Two lift chains of a stacker run over pulleys under the steel head plate of its moving mast. Design the piece that carries a pulley's axle.

- The axle's centre lies 70 mm below the head plate's flat underside.
- Axle: a welded stub with a spigot 24.8 in diameter and 9.5 long, behind a 46 mm collar. The pulley's middle lies 17.5 mm from the collar's seat.
- Each chain pulls down with 8.6 kN on both sides of its pulley, so 17.3 kN hang on the stub.
- One of the two pieces also carries a second, equal stub on its other face, in line with the first, for a pulley with light sensor leads. Both pieces should be the same.
- Full load at every lift, for years.
- 400 a year.

The pulley hangs beside its support, so the plate is bent sideways as well as pulled. That settles the thickness. From the plate's middle to the pulley's middle is 10 + 17.5 = 27.5 mm, which makes 476 N m. Above the axle the plate is about 78 mm wide and 20 thick: 5,200 mm³, or 92 MPa, plus 11 from the pull. The plain plate has room for that under repeated load. The welds at the collar and at the head plate have less, and a stronger steel wouldn't help them. Such a weld bears 71 MPa two million times. With a margin of 1.35 on the stress, 103 MPa counts as 139, which leaves 2 × (71 / 139)³ = 0.27 million full lifts, or 7 years at 100 a day. That holds only if the top edge is bevelled from both faces and welded through its whole thickness, as small fillets would crack from the root sooner.

The same goes for the collar. It is only 4 mm high, so a plain fillet round it has a throat of 2.8 mm. The pulley bends that weld with 17.3 × 17.5 = 303 N m, which with the pull makes 72 MPa, and a fillet's root bears only 36 MPa two million times. With the same margin it would last 2 × (36 / 97)³ = 0.10 million lifts, under 3 years. So the stub's collar must be bevelled too, 4 mm at 45° on the side toward the plate, and the weld filled out to a 54 mm circle, no higher than the collar. That doubles the throat to 5.7 mm: 45 MPa, or 0.41 million lifts.

Twenty millimetres also hold two 9.5 mm spigots back to back in one 25 mm hole, so the piece with the extra pulley is no different from the other.

The outline is laser-cut: 80 mm wide at the top, for a long weld to the head plate, and rounded below round the stub's collar, 38 mm under the axle. The hole is cut in the same pass, as the spigot is located in it and then welded.

The model, in CadQuery:

```python
"""Pulley hanger. The origin is the axle's centre, in the middle of the plate's thickness; z points up to the head plate, whose underside lies at z = 70."""

import cadquery as cq

INNER_Z = (85, 1940)
PULLEY_Z = 1870
HANGER_T = 20

top = INNER_Z[1] - PULLEY_Z
plate = (
    cq.Workplane("YZ")
    .polyline([(-38, -38), (38, -38), (40, top), (-40, top)])
    .close()
    .extrude(HANGER_T / 2, both=True)
    .edges("|X")
    .edges("<Z")
    .fillet(36)
    .faces(">X")
    .workplane(origin=(0, 0, 0))
    .hole(25)
)

result = plate
```
